Foot of a foam buffer on a crane. It joins the foam to one M12 bolt and passes the blow, 70 kN for a moment, into a steel disc.

Heights are from the crane's end face, on the buffer's axis:
- The disc's upper face is at 3 mm, flat to radius 45, and rises 2.5 mm by radius 49.5.
- A steel sleeve, 16 mm across, stands from 3 to 9 mm.
- The bolt's head sits on it: 18 mm across flats, 7.5 high. The buffer is screwed in by turning it by hand, so the head must not slip.
- The foam begins at 18 mm and is 103 mm across there. It is foamed on in a mould and must not tear off.

We make 10,000 a year.

Bolt and sleeve have to be locked in, so the base is injection moulded round them in PA6-GF30. A solid core of 12 mm radius grips the hexagon head and carries the turning.

The blow spreads over a plate 102 mm across: 70,000 / 8,170 = 8.6 N/mm². The plate is 4 mm thick and stands on rings and eight ribs of 2 mm, which avoids a solid block 15 mm thick that would sink and cool slowly. The pockets open toward the disc and have 1° of draft.

Eight 4 mm holes at radius 28 let the foam run through the plate and form a head behind it, so it is held by shape as well as by sticking. The underside steps back 3.2 mm at the rim, which leaves 0.7 mm to the disc there, and only the flat middle bears.

CAD program (CadQuery, mm):

```python
"""Buffer base."""

import math
import cadquery as cq

M12_AF = 18
DISC_T = 3
DISH = 2.5
RIM_GAP = 0.7
DISH_IN, DISH_OUT = 45, 49.5  # base and disc bear on their flat middle only
BASE_D = 102
BASE_FRONT = 18
BASE_WALL = 4
BASE_LAND = 16
BASE_POCKET = 49
BASE_RINGS, BASE_RIBS, RIB_T, CELL_R, KEY_AT, KEY_D, KEY_HEAD = [45, 34, 23, 12], 8, 2, 0.8, 28, 4, 6
BOLT_HEAD_T = 7.5
SLEEVE_D = 16
SLEEVE_L = 6
BOLT_Z = DISC_T + SLEEVE_L


def slope(length, angle):
    return length * math.tan(math.radians(angle))


def dish(inner, outer, z, rise=DISH):
    """A dished face as a line of (r, z)."""
    return [(inner, z), (DISH_IN, z), (DISH_OUT, z + rise), (outer, z + rise)]


def base_insert():
    """The room that bolt and sleeve take in the base."""
    head = (
        cq.Workplane("XY", origin=(0, 0, BOLT_Z))
        .polygon(6, M12_AF / math.cos(math.radians(30)))
        .extrude(BOLT_HEAD_T)
    )
    sleeve = cq.Workplane("XY", origin=(0, 0, DISC_T)).circle(SLEEVE_D / 2).extrude(SLEEVE_L)
    return head.union(sleeve)


def foam_keys():
    """The foam runs through holes in the base's plate and forms a head behind each."""
    plate = cq.Workplane("XY", origin=(0, 0, BASE_FRONT - BASE_WALL))
    holes = plate.polarArray(KEY_AT, 0, 360, BASE_RIBS).circle(KEY_D / 2).extrude(BASE_WALL)
    heads = plate.polarArray(KEY_AT, 0, 360, BASE_RIBS).sphere(KEY_HEAD / 2)
    return holes.union(heads)


def rim_pockets():
    """Four pockets open to the rim, two beside each narrow land."""
    r = BASE_D / 2
    x, y = r + 3, slope(r + 3, BASE_POCKET)
    arc_x = (r - RIB_T) * math.cos(math.radians(BASE_POCKET))
    arc_y = (r - RIB_T) * math.sin(math.radians(BASE_POCKET))
    outline = (
        cq.Workplane("XY")
        .moveTo(x, -y)
        .lineTo(x, y)
        .lineTo(arc_x, arc_y)
        .threePointArc((0, r - RIB_T), (-arc_x, arc_y))
        .lineTo(-x, y)
        .lineTo(-x, -y)
        .lineTo(-arc_x, -arc_y)
        .threePointArc((0, -(r - RIB_T)), (arc_x, -arc_y))
        .close()
        .val()
    )
    land_y = (BASE_LAND - RIB_T) / 2
    outer = (
        cq.Sketch()
        .face(outline)
        .push([(0, -land_y), (0, land_y)])
        .rect(2 * BASE_D, RIB_T, mode="s")
        .reset()
        .push([(-(r + RIB_T), 0), (r + RIB_T, 0)])
        .rect(4 * RIB_T, BASE_LAND, mode="s")
        .reset()
    )
    for turn in BASE_POCKET, 90, -BASE_POCKET:
        outer = outer.rect(2 * BASE_D, RIB_T, angle=turn, mode="s")
    return outer.circle(BASE_RINGS[0], mode="s").clean().vertices().fillet(1.5 * CELL_R)


def ring_pockets():
    """Rings of pockets between the ribs."""
    rings = cq.Sketch()
    for outside, inside in zip(BASE_RINGS, BASE_RINGS[1:]):
        rings = rings.circle(outside - RIB_T).circle(inside, mode="s")
    for i in range(BASE_RIBS // 2):
        rings = rings.rect(BASE_D, RIB_T, angle=(i + 0.5) * 360 / BASE_RIBS, mode="s")
    return rings.clean().vertices().fillet(1.5 * CELL_R)


pockets = (
    cq.Workplane("XY", origin=(0, 0, DISC_T))
    .placeSketch(ring_pockets(), rim_pockets())
    .extrude(BASE_FRONT - BASE_WALL - DISC_T, taper=1)
    .faces(">Z")
    .edges()
    .fillet(CELL_R)
)

profile = dish(0, BASE_D / 2 - slope(BASE_FRONT - DISC_T, 1), DISC_T, DISH + RIM_GAP)
base = (
    cq.Workplane("XZ")
    .polyline(profile + [(BASE_D / 2, BASE_FRONT), (0, BASE_FRONT)])
    .close()
    .revolve(360, (0, 0, 0), (0, 1, 0))
    .cut(pockets)
    .cut(foam_keys())
    .cut(base_insert())
)

result = base
```
